- Job: one of two side walls of a tapered box beam from which two robot arms hang. Fitters reach the cables through it.
- Datum: root end, top of the beam's sole plate. The beam is 2,980 long.
- The roof's underside is 750 up for the first 900, then falls straight to 505 at the tip.
- Diaphragms 8 thick meet the wall at 667, 1,287 and 2,227 from the root.
- Cable ties sit at 510, 1,130 and 2,070, about 250 up. Arm plugs lie in the beam's floor, around vertical axes at 1,687 and 2,789.
- Each opening gets a cover 200 square, held by M6 screws at ±82 both ways.
- A stiffening frame lies on the outside. Its lower bar ends 172 up, a post stands from 618 to 733, and its tip end is a full sheet from 2,735 to 2,935.
- Shear on this wall: up to 6 kN.
- Indoors, with welding fume. 24 needed a year.

A hand has to reach three cable ties and two sets of plugs, so the wall gets five round openings of 160 mm. Three stand at the ties and one at the inner arm's axis, all 277 mm up. Their covers then start 177 mm up, just above the frame's lower bar. The fifth is at 2,835 mm and 160 mm up, beside the outer arm's plugs. It passes through the frame there.

All openings miss the diaphragms, so those welds run unbroken.

I cut the wall from 6 mm S235 plate by laser, profile and openings in one go, then drill and tap the screw holes. At the opening nearest the tip 362 mm of height remains, and even the full 6,000 N / (362 × 6) gives only 3 MPa. Strength therefore does not set the thickness. Six millimetres also gives the M6 cover screws six full threads in the plate itself, so nothing has to be held from inside the closed beam. Paint follows after the beam is welded.

CAD program (FreeCAD, mm):

```python
"""Beam rear web. The root end is at x = 375, with the tip toward -x; the top of the sole plate is at y = 3355, and y points up."""

import math
import FreeCAD as App
import Part
from FreeCAD import Vector


def grid(us, vs):
    return [(u, v) for u in us for v in vs]


def both(*values):
    return sorted(sign * v for v in values for sign in (-1, 1))


HAND_HOLE, HAND_SCREWS, BEAM_HANDS, TIP_HAND = 160, grid(both(82), both(82)), grid((-1695, -1312, -755, -135), [3632]), (-2460, 3515)  # at each tie and over each arm's plugs
BEAM_TIP = -2605
BEAM_KINK = -525
BEAM_ROOT = 375
BEAM_Z = 3335
BEAM_TOP = 4120
BEAM_TIP_TOP = 3875
SOLE_T = 20
ROOF_T = 15
WEB_T = 6
ROOF_SLOPE = math.atan2(BEAM_TOP - BEAM_TIP_TOP, BEAM_KINK - BEAM_TIP)


def about(centre, spots):
    return [(centre[0] + u, centre[1] + v) for u, v in spots]


def repeated(centres, spots):
    return [p for centre in centres for p in about(centre, spots)]


def plate(points, thickness, holes=()):
    """A flat plate on z = 0; holes are (diameter, places)."""
    corners = [Vector(x, y, 0) for x, y in points]
    outline = Part.makePolygon(corners + corners[:1])
    flat = Part.Face(outline).extrude(Vector(0, 0, thickness))
    drills = [Part.makeCylinder(d / 2, thickness, Vector(x, y, 0)) for d, spots in holes for x, y in spots]
    return flat.cut(drills) if drills else flat


def under_roof(x):
    return BEAM_TOP - ROOF_T - max(0, BEAM_KINK - x) * math.tan(ROOF_SLOPE)


def make_beam_front_web(holes=()):
    return plate([(BEAM_TIP, BEAM_Z + SOLE_T), (BEAM_ROOT, BEAM_Z + SOLE_T), *[(x, under_roof(x)) for x in (BEAM_ROOT, BEAM_KINK, BEAM_TIP)]], WEB_T, holes)


hands = [*BEAM_HANDS, TIP_HAND]

result = make_beam_front_web([(HAND_HOLE, hands), (6, repeated(hands, HAND_SCREWS))])
Part.show(result)
```
